The upright plate at the heel of a pallet truck's lifting fork frame. Datum: fork tops, truck centre line, and the plate's rear (heel) face. Left (minus) and right are as seen from the front.
- Two forks, 170 mm wide, centred 215 mm either side, upper corners rounded to 13.8 mm. Each brings in about 870 N m, through two gussets up to height 245 and two ribs up to the closing plate, all welded upright to the plate's front.
- Closing plate on top, its upper face at 564.5 mm.
- Pivots to be reamed from the sides after welding: 35 mm ahead of the heel face, at heights 15 and 415; the reamer needs 24 mm.
- One screw for each fork, reached from behind: height 415, 21.9 mm to the left or right of the fork's centre, as the pin happens to lie.
- A safety scanner 115 mm ahead and 95 mm left looks back at height 10 once the forks are lowered by 120 mm, from 13° left to 60° right.
- M12 pallet sensor: centre, height 35.
- Three M5 cable clamps on the front: height 160, at −164.5, 87.5 and 164.5.
- Fixed guards stand 349 mm either side; a wall stands 65 mm ahead.
- The 390 kg truck is lifted or towed here.
- 300 a year.

One piece must join two forks, let a scanner see through and take a lifting hook. I laser-cut it from 6.35 mm S235 and fold both sides forward into 38 mm flanges. These stiffen the plate's edges and leave 4 mm to the guards on a width of 690.

- The lower edge is cut out round both forks, with their corner radius, so each fork's end can be welded all round its top.
- A 244 × 20 mm slot at height 10 gives the scanner its view.
- The flanges have 24 mm notches in line with the pivots, because the reamer comes in after welding. Four 10 mm holes let each fork's screw through from behind, on whichever side it sits.
- Two eyes with 30 mm holes rise from the top edge. If one takes the whole 3.8 kN, the 17 mm above its hole shears at 3,800/(2 × 17 × 6.35) = 18 MPa. They cost only cutting time and up to 64 mm more height of sheet.

CAD program (CadQuery, mm):

```python
"""Back plate. z counts from the floor with the forks up, their tops at 205; y counts from the front of the truck's body, with the heel face at 480. Ahead is -y; left, as seen from the front, is -x."""

import math
import cadquery as cq

T5 = 4.76
T6 = 6.35
T10 = 9.53
T13 = 12.7
R6 = 10
FORK_BEND = 9
CLIP_REACH = 8.5
SIDES = (-1, 1)
BODY_D = 415
SCAN_Z, SCAN_SLOT = 95, (244, 20)  # the scanners' plane, and the slot in the back plate that stands in it with the forks down
FRAME_LEAD_X, FRAME_CLIP_Z = (-175, 175, 98), 365  # where the cables are held on the frame; each clamp's screw sits 10.5 nearer the centre
LIFT, FORK_TOP = 120, 205
FORK_X = 215
FORK_W = 170
FORK_H = 65
HEEL_Y = 480
FORK_LOW = FORK_TOP - FORK_H
BACK_Y = HEEL_Y - T6
BACK_HALF = 345
FRAME_TOP = 760
CAP_Y = BODY_D + 27
CAP_TOP = FRAME_TOP + T10
SLING_X, SLING_D, SLING_R = 260, 30, 32  # two eyes to lift or tow the truck by, close to its centre of gravity
REAMER_ROOM = 24
KEEPER_WAY = 10
LUG_GAP = 31
CROSS_X = LUG_GAP / 2 + T13 / 2
LINK_UP = 400
LEVER_B = (445, 220)  # y, z: the pin in the fork frame
LINK_B = (LEVER_B[0], LEVER_B[1] + LINK_UP)
SENSOR_D = 12
PALLET_SENSOR_Z = FORK_TOP + 35


def block(half, back, r):
    """A block from the flanges' front edges to a given y, with its two rear corners rounded."""
    return (
        cq.Workplane("XY", origin=(0, (CAP_Y + back) / 2, FORK_LOW))
        .box(2 * half, back - CAP_Y, CAP_TOP - FORK_LOW, centered=(True, True, False))
        .edges("|Z and >Y")
        .fillet(r)
    )


def window(x, z, width, height, r):
    """A rounded rectangle through the back, centred on x and z."""
    return (
        cq.Workplane("XY", origin=(x, (BACK_Y + HEEL_Y) / 2, z))
        .box(width, T6, height)
        .edges("|Y")
        .fillet(r)
    )


FRONT = cq.Workplane("XZ", origin=(0, HEEL_Y, 0))  # seen from the front: x, z; its normal is -y

plate = block(BACK_HALF, HEEL_Y, R6 + T6).cut(block(BACK_HALF - T6, BACK_Y, R6))

eye = (
    FRONT.polyline([(-55, CAP_TOP), (55, CAP_TOP), (SLING_R, CAP_TOP + 2 * SLING_R), (-SLING_R, CAP_TOP + 2 * SLING_R)])
    .close()
    .extrude(T6)
    .edges("|Y and >Z")
    .fillet(30)
)
for x in (-SLING_X, SLING_X):
    plate = plate.union(eye.translate((x, 0, 0)))

for s in SIDES:
    plate = plate.cut(window(s * FORK_X, (FORK_LOW - 30 + FORK_TOP) / 2, FORK_W, FORK_H + 30, FORK_BEND + T5))
plate = plate.cut(window(0, SCAN_Z + LIFT, *SCAN_SLOT, 6))  # with the forks down, the rear scanner looks out here

plate = (
    plate.copyWorkplane(FRONT)
    .pushPoints([(x, CAP_TOP + SLING_R) for x in (-SLING_X, SLING_X)])
    .circle(SLING_D / 2)
    .cutBlind(T6)
    .pushPoints([(0, PALLET_SENSOR_Z)])
    .circle(SENSOR_D / 2)
    .cutBlind(T6)
    .pushPoints([(a * FORK_X + b * CROSS_X, LINK_B[1]) for a in SIDES for b in SIDES])
    .circle(KEEPER_WAY / 2)
    .cutBlind(T6)
    .pushPoints([(x - math.copysign(2 + CLIP_REACH, x), FRAME_CLIP_Z) for x in FRAME_LEAD_X])
    .circle(5 / 2)
    .cutBlind(T6)
)

# notches in line with the pivots, behind the finger guards
notches = cq.Workplane("YZ").pushPoints([LEVER_B, LINK_B]).circle(REAMER_ROOM / 2).extrude(BACK_HALF, both=True)

result = plate.cut(notches)
```
